The drive of a small rotor needs a nine-tooth pinion on its motor shaft. Take the motor's front face as x = 0 and its axis as centre.

The shaft is 1 mm in diameter and stands out 3.1 mm. The pinion turns a crown gear of PA6 with 45 teeth, module 0.3, pressure angle 20 degrees. The crown's axis crosses the motor's at right angles, at x 8.9. Its teeth lie between 6.85 and 7.65 mm from that axis; their tips are 1.15 mm and their roots 1.82 mm below the motor's axis. Backlash should be about 0.08 mm.

At full throttle the pinion runs at 44,500 rpm and passes at most 1.25 mN m. No grease can be relied on, and the noise should be low. Each aircraft has four, which makes 800,000 a year.

At 44,500 rpm without sure lubrication, the tooth flanks decide the material. Acetal runs well against PA6, is light, and can be moulded complete with its teeth at 800,000 a year.

The load is small: 1.25 mN m at a rolling radius of about 1.45 mm gives 0.9 N on the teeth.

With so few teeth, a standard profile would be weak at the root. The teeth are moved outward by 0.3 of a module, which thickens them there. The tips reach 1.71 mm, 0.11 mm short of the crown's roots, and the pinion's own roots lie at 1.07 mm.

The bore is 0.96 mm, pressed on the shaft with 0.04 mm of interference. This leaves 0.58 mm of material under the roots. A length of 2.6 mm covers the crown's 0.8 mm face with room at both ends, so the press depth isn't critical for the teeth. It is for the motor: pressed home, the pinion would rub on the motor's face. It is pressed on until a gap of 0.3 mm is left there, and so lies from x 0.3 to 2.9. Both ends are alike, and it can be fitted either way round.

CAD program (build123d, mm):

```python
"""Pinion. Z runs along the motor's axis, away from the motor, and Z = 0 lies at the brief's x 0.3."""

import math
from build123d import *

GRIP = 0.04  # interference of the pinion on the motor shaft
MOTOR_SHAFT_D = 1
MODULE = 0.3
PINION_TEETH = 9
PRESSURE = math.radians(20)
SHIFT = 0.3
PINION_LONG = 2.6


def pinion_half_tooth(r):
    """Half the angle that a pinion tooth takes at radius r, and the pressure angle there."""
    involute = lambda angle: math.tan(angle) - angle
    angle = math.acos(min(MODULE * PINION_TEETH / 2 * math.cos(PRESSURE) / r, 1))
    return (math.pi / 2 + 2 * SHIFT * math.tan(PRESSURE)) / PINION_TEETH + involute(PRESSURE) - involute(angle), angle


pitch = MODULE * PINION_TEETH / 2
base, root, tip = pitch * math.cos(PRESSURE), pitch + MODULE * (SHIFT - 1.25), pitch + MODULE * (SHIFT + 0.9)
with BuildPart() as pinion:
    with BuildSketch():
        with BuildLine():
            for k in range(PINION_TEETH):
                at = lambda r, way, k=k: Vector(r, 0).rotate(Axis.Z, 360 * k / PINION_TEETH + way * math.degrees(pinion_half_tooth(r)[0]))
                for way in (-1, 1):
                    Line(at(root, way), at(base, way))
                    ThreePointArc(*(at(r, way) for r in (base, (base + tip) / 2, tip)))
                Line(at(tip, -1), at(tip, 1))
                RadiusArc(at(root, 1), at(root, -1, k + 1), -root)
        make_face()
        Circle((MOTOR_SHAFT_D - GRIP) / 2, mode=Mode.SUBTRACT)
    extrude(amount=PINION_LONG)

result = pinion.part
```
